This is the fixed axle of the front wheel in a rubber-track frame. The wheel turns on it, and the axle itself slides fore and aft by 50 mm to tension the track.

Two 4 mm plates stand 90 mm apart, face to face. Each has a horizontal slot 16.4 mm high and 70 mm long. Between them sits an 86 mm wide wheel with a 20 × 47 × 14 mm ball bearing flush in each end, and a 2 mm support washer between each bearing and its plate. Outside each plate an 18 mm thick block with an 11 mm bore is held tight on the axle's end and takes the tension screw, 14 mm outside the plate. The blocks must not pinch the plates.

A stalled track pulls with 2,900 N fore and aft; a bump can push up with 1,500 N. Mud is normal. Ten a year.

The axle must stay clamped to its blocks and still slide, so it is 99.6 mm long and stands 0.8 mm past the outer face of each plate. The blocks tighten against the axle, not the plates. Each end is tapped M10, 23 mm deep.

Flats 16 mm across fit the 16.4 mm slots and keep the axle from turning. The bearing seats are 19.99 mm. Between them a 25 mm shoulder, 58 mm long, spaces the inner rings.

The slots let the axle slide, so the screws take the track's pull: 1,450 N at each end, 27 mm from the bearing's centre, or 39 Nm. The 20 mm seat is hollowed by the M10 thread and has about 736 mm³, so the stress is 53 MPa. C45 bar is ample. Both ends are turned and tapped in a collet, the flats are milled, and zinc plating protects it from mud.

The part in OpenSCAD (millimetres):

```openscad
// Idler axle. Its flats stand through the plates, so that it slides with its bolts tight

$fn = 96;
eps = 0.01;

PITCH = 1.5; // M10
WHEEL_W = 86;
WHEEL_BEARING = [20, 47, 14, 28.6]; // 6204-2RS: bore, outside, width, inner ring
AXLE_SEAT_D = 19.99;
AXLE_D = 25;
SHIM_T = 2;
AXLE_FLATS = 16;
FLAT_RELIEF = 0.5;
END_THREAD = 10; // the axle's tapped ends: thread and its depth
END_DEPTH = 23;
PLATE_T = 4;
FRAME_GAP = WHEEL_W + 2 * SHIM_T;
SLIDE_PLAY = 0.8;
IDLER_SPIGOT = PLATE_T + SLIDE_PLAY;
END_CHAMFER = 0.5;

half = FRAME_GAP / 2 + IDLER_SPIGOT;

// A round piece, from [diameter, z] points of half its section.
module turned(outline) {
    rotate_extrude()
        polygon([for (p = outline) [p[0] / 2, p[1]]]);
}

// The blind M10 hole in a face at z = 0, down to the drill's point.
module tapped_end() {
    core = END_THREAD - PITCH;
    drilled = END_DEPTH + 5;
    turned([
        [0, eps], [END_THREAD, eps], [END_THREAD, -END_DEPTH],
        [core, -END_DEPTH], [core, -drilled], [0, -drilled - 0.3 * core]
    ]);
}

// The bearing seats, chamfered at both ends.
module seats() {
    end_d = AXLE_SEAT_D - 2 * END_CHAMFER;
    turned([
        [0, -half], [end_d, -half], [AXLE_SEAT_D, -half + END_CHAMFER],
        [AXLE_SEAT_D, half - END_CHAMFER], [end_d, half], [0, half]
    ]);
}

difference() {
    union() {
        seats();
        cylinder(d = AXLE_D, h = WHEEL_W - 2 * WHEEL_BEARING[2], center = true);
    }

    // flats
    for (y = [-1, 1], z = [-1, 1])
        translate([0, y * (AXLE_FLATS + AXLE_D) / 2, z * half])
            cube([AXLE_D, AXLE_D, 2 * (IDLER_SPIGOT + FLAT_RELIEF)], center = true);

    for (flip = [0, 180])
        rotate([flip, 0, 0])
            translate([0, 0, half])
                tapped_end();
}
```
